Rubber posts carry a mower's floating shell, and this part keeps each post in its well. The well is 17.4 mm across, in a flat seat with two screw bosses for 2.9 mm screws, 14.5 mm either side of its centre. The post has a foot of 17 mm, a straight shaft of 13 mm and a 10 mm ball on top. At the rear the foot is to be held firmly at the seat's level. At the front the shaft must slide up 6 mm, guided and without sticking, until the foot is caught. If someone lifts the mower by its shell, each post pulls with about 19 N. Rain and dust get in. Production needs 80,000 a year.

The front posts slide in this part dry and wet, and a post that sticks would hide a lift from the sensor. Acetal is slippery and takes up little water, and using it at the rear as well means one mould for all four.

A flat plate is enough. It is 37 x 21 mm with well-rounded corners and covers the well and both bosses. The middle hole is 13.5 mm, which guides the shaft with 0.25 mm all round and still overlaps the foot by 1.75 mm. Ball and shaft pass through it, so the cap drops on from above.

The weak place is beside that hole, where only 3.75 mm of plate remains on each side. With 19 N spread round the foot, the bending there is about 92 N·mm on 5 mm³, or 18 MPa at 2 mm thickness. That is well inside what acetal bears. The screw holes are 3.3 mm. All holes run one way, so the mould needs no slides.

CAD program (CadQuery, mm):

```python
"""Post cap."""

import cadquery as cq

POST_PITCH = 29
POST_D = 13  # in rubber of 70 Shore, the four centre the shell with 3 N a millimetre

outline = cq.Sketch().rect(POST_PITCH + 8, 21).vertices().fillet(8)

cap = (
    cq.Workplane("XY")
    .placeSketch(outline)
    .extrude(2, taper=1)
    .faces(">Z")
    .workplane(origin=(0, 0, 2))
    .pushPoints([(POST_PITCH / 2, 0), (-POST_PITCH / 2, 0)])
    .hole(2 * 1.65)
    .faces(">Z")
    .workplane(origin=(0, 0, 2))
    .hole(POST_D + 2 * 0.25)  # guides a front post as it rises
)

result = cap
```
